Inside a robot's forearm, two small gear cases are open at the back, where the motor bolts on. The motor doesn't cover the whole opening, so we need a lid between motor and case to keep the grease in. Each robot has two: 400 a year.

Measure from the motor's axis. The motor flange is 60 mm square, with a 50 mm pilot 5 mm long and four M4 screws on a 70 mm circle, at 45 degrees. The pilot must still enter the case by at least 2.5 mm. The gear chamber is 36 mm in diameter, centred 26 mm above.

The forearm leaves 34 mm below, 47 mm above and 33 mm towards its wall, which is on the left for one case and on the right for the other. The upper corner slopes from 33 out, 41 up to 24 out, 47 up.

The motor's pilot limits the thickness. With 5 mm of pilot and 2.5 mm needed in the case, the lid may be 2.5 mm at most; 2 mm sheet leaves 3 mm of pilot to centre the motor. A flat shape in aluminium 5052-H32 is a plain laser part, tumbled to remove burrs that would hold the joint open.

The chamber reaches 44 mm above the motor's axis, while the flange ends at 30. The lid therefore goes up to 46 mm. It is 62 mm wide and narrows to 47 mm at the top to pass the forearm's sloping corner. Both sides are alike, so one part serves both cases.

The 50.4 mm hole clears the pilot, and four 4.5 mm holes let the motor's screws through, so the lid needs no fixings of its own. Its top 16 mm isn't clamped by the flange and relies on liquid gasket for its seal.

CAD program (CadQuery, mm):

```python
"""Gear case lid. It closes the wheel's room behind, clamped under the motor's flange."""

import cadquery as cq

CLEARANCE = {3: 3.4, 4: 4.5, 5: 5.5, 6: 6.6, 8: 9, 10: 11, 12: 13.5, 16: 17.5}


def mirrored(half):
    """A whole outline from its right half, given from bottom to top."""
    return [*half, *((-y, z) for y, z in reversed(half))]


WRIST_MOTOR_PILOT = 50
WRIST_MOTOR_CIRCLE = 70
WRIST_MOTOR_SCREW = 4
SHEET_T = 2
GEAR_CASE_HALF = 31
GEAR_CASE_TOP = 46
GEAR_CASE_SECTION = mirrored([(GEAR_CASE_HALF, -GEAR_CASE_HALF), (GEAR_CASE_HALF, 33), (23.5, GEAR_CASE_TOP)])
GEAR_CASE_R = 3

result = (
    cq.Workplane("YZ", origin=(-SHEET_T, 0, 0))
    .polyline(GEAR_CASE_SECTION)
    .close()
    .pushPoints([(0, 0)])
    .circle((WRIST_MOTOR_PILOT + 0.4) / 2)
    .polarArray(WRIST_MOTOR_CIRCLE / 2, 45, 360, 4)
    .circle(CLEARANCE[WRIST_MOTOR_SCREW] / 2)
    .extrude(SHEET_T)
    .edges("|X and <Z")
    .fillet(GEAR_CASE_R)
)
```
